Design the thin gear of a strain wave reducer, 5,000 a year. It is held at one end and pushed oval inside the other. Heights run forward from the bearing ring's face, where it is bolted.

- Behind that face: twelve M4 bolts and four M3 screws on a 102 mm circle, the screws midway between bolts. The host's 110 mm bore slides over.
- The bearing ring has a centring bore of 89 H5, 1.8 mm deep.
- A turning ring of 66 mm bore starts at height 2.5.
- The mating ring has 202 straight internal teeth, 61.98 mm over the tips, from height 18.2 to 29.9. It must turn once in 101 input turns.
- A flexible bearing, 60 mm outside and 9 mm wide, has its balls at height 26.1. It lifts the wall by 0.31 mm on the long axis and draws it in as much on the short one.
- Torque 279 N m peak; 3.6 billion bends at 66 N m.

The part must be soft in bending and strong in twist. A tube of 60 mm bore with a 0.4 mm wall sees 558,000 / (π × 60.4² × 0.4) = 122 MPa of shear at peak torque. It flares through 2 and 2.4 mm radii into a 0.45 mm diaphragm, which stays 1 mm clear of the turning ring. A 3.3 mm rim takes the bolts.

42CrMo4 is forged and tempered as a thick hat, since a quench would warp the thin wall. The bore is ground, then the outside is turned and hobbed on a mandrel, and peened against fatigue.

The reduction calls for 200 teeth. They are 11 mm long, with 0.525 mm of wall under the roots. The tube opens like a cone, so the flanks thin by 0.28° toward the mouth and bear along the mating ring's straight teeth. The tips fall 0.15 mm toward the rear, where the short axis draws them in least; clearance there rises from 0.11 to 0.26 mm.

The part in CadQuery (millimetres):

```python
"""Flexspline. Drawn round, as it is made: in the reducer the wave generator springs its mouth oval, by 0.31 mm at the balls.

z = 0 is the rim's rear face, 3.3 mm behind the bearing ring's face, from which the brief's heights run; +z is forward.
"""

import math
import cadquery as cq

EDGE = 0.3  # broken edges and lead-ins of pilots
LEAD_IN = 0.5  # chamfers at the ends that go in first
CLEARANCE = {3: 3.4, 4: 4.5}
RATIO = 100  # with the circular spline held
FLEX_TEETH = 2 * RATIO
MODULE, PRESSURE_ANGLE, SHIFT = 0.3, 20, 3
LEAD_CORRECTION = 0.28  # degrees on each flank, from the rear end of the teeth
TIP_TAPER, TIP_TAPER_L = 0.15, 6  # the flexspline's tips fall toward the rear, where the short axis draws them in less
FLEX_ROOT_D = MODULE * (FLEX_TEETH + 2 * SHIFT - 2.5)
FLEX_TIP_D, ROOT_R = 62.2, 0.12
BOLT = 4
BODY_D = 110  # h7
BODY_PCD, BODY_HOLES = 102, 12
RIM_T = 3.3
RIM_D = BODY_D - 0.2  # the host's bore passes over it, on to the outer ring
RIM_BORE = 85
PILOT_D, PILOT_H = 89, 1.5  # H5/js5, a push fit that centres the rim in the outer ring
DIAPHRAGM_T = 0.45
FLEX_BORE = 60
FLEX_WALL = 0.4
FLEX_TOOTH_L, FLEX_RAMP_L = 11, 2
FLARE_R, RIM_BLEND_R = 2, 1
DIAPHRAGM_Z = RIM_T + PILOT_H  # its front face
RIM_SCREW, RIM_SCREW_AT = 3, 15
RIM_SCREWS = 4
INNER_W = 19.7
SPLINE_T = 8.5
RECESS_DEPTH = 0.8
INNER_Z = DIAPHRAGM_Z + 1  # the diaphragm flexes in this gap
SPLINE_Z = INNER_Z + INNER_W
BODY_L = SPLINE_Z + SPLINE_T
FLEX_L = BODY_L - RECESS_DEPTH
TEETH_Z = FLEX_L - FLEX_TOOTH_L


def polar(radius, degrees):
    return radius * math.cos(math.radians(degrees)), radius * math.sin(math.radians(degrees))


def corners(sketch, *points):
    """The corners of a section that lie at these points."""
    first, *others = [cq.selectors.NearestToPointSelector((*point, 0)) for point in points]
    return sketch.reset().vertices(sum(others, first))


def half_tooth(d, z):
    """Half the thickness of a flexspline tooth on the circle d, at the level z."""
    angle = math.radians(PRESSURE_ANGLE)
    roll = math.acos(MODULE * FLEX_TEETH * math.cos(angle) / d)
    hobbed = d / 2 * ((math.pi / 2 + 2 * SHIFT * math.tan(angle)) / FLEX_TEETH + (math.tan(angle) - angle) - (math.tan(roll) - roll))
    return hobbed - (z - TEETH_Z) * math.tan(math.radians(LEAD_CORRECTION))


def gap_section(z):
    """The involute gap between two flexspline teeth at the level z, about +x."""
    def flank(d, side):
        return polar(d / 2, side * (180 / FLEX_TEETH - math.degrees(2 * half_tooth(d, z) / d)))

    levels = (FLEX_ROOT_D, (FLEX_ROOT_D + FLEX_TIP_D) / 2, FLEX_TIP_D + MODULE / 2)
    left = [flank(d, 1) for d in levels]
    right = [flank(d, -1) for d in levels]
    gap = (
        cq.Workplane("XY", origin=(0, 0, z))
        .moveTo(*left[0])
        .threePointArc(left[1], left[2])
        .lineTo(*right[2])
        .threePointArc(right[1], right[0])
        .close()
        .val()
    )
    return gap.fillet2D(ROOT_R, sorted(gap.Vertices(), key=lambda v: v.X)[:2])


def flexspline_gap():
    """What the hob takes from between two teeth: it widens toward the mouth."""
    return cq.Solid.makeLoft([gap_section(z) for z in (TEETH_Z - FLEX_RAMP_L, FLEX_L + EDGE)], True)


bore, tube, tip = FLEX_BORE / 2, FLEX_BORE / 2 + FLEX_WALL, FLEX_TIP_D / 2
pilot, back = PILOT_D / 2, DIAPHRAGM_Z - DIAPHRAGM_T
outline = [(RIM_BORE / 2, 0), (RIM_D / 2, 0), (RIM_D / 2, RIM_T), (pilot, RIM_T), (pilot, DIAPHRAGM_Z),
           (tube, DIAPHRAGM_Z), (tube, TEETH_Z - FLEX_RAMP_L), (tip - TIP_TAPER, TEETH_Z), (tip, TEETH_Z + TIP_TAPER_L),
           (tip, FLEX_L), (bore, FLEX_L), (bore, back), (RIM_BORE / 2, back)]
section = cq.Sketch().face(cq.Wire.makePolygon([cq.Vector(x, y, 0) for x, y in outline], close=True))
corners(section, (tube, DIAPHRAGM_Z)).fillet(FLARE_R)
corners(section, (bore, back)).fillet(FLARE_R + FLEX_WALL)
corners(section, (RIM_BORE / 2, back)).fillet(RIM_BLEND_R)
corners(section, (RIM_BORE / 2, 0), (RIM_D / 2, 0), (RIM_D / 2, RIM_T), (pilot, DIAPHRAGM_Z), (bore, FLEX_L)).chamfer(EDGE)
corners(section, (tip, FLEX_L)).chamfer(LEAD_IN)
section.reset()

bolt_holes = (
    cq.Workplane("XY")
    .polarArray(BODY_PCD / 2, 0, 360, BODY_HOLES)
    .circle(CLEARANCE[BOLT] / 2)
    .extrude(RIM_T)
)
screw_holes = (
    cq.Workplane("XY")
    .polarArray(BODY_PCD / 2, RIM_SCREW_AT, 360, RIM_SCREWS)
    .circle(CLEARANCE[RIM_SCREW] / 2)
    .extrude(RIM_T)
)
gaps = cq.Workplane("XY").polarArray(0, 180 / FLEX_TEETH, 360, FLEX_TEETH).eachpoint(flexspline_gap())

flexspline = (
    cq.Workplane("XZ")
    .placeSketch(section)
    .revolve(360, (0, 0, 0), (0, 1, 0))
    .cut(bolt_holes)
    .cut(screw_holes)
    .cut(gaps)
)

result = flexspline
```
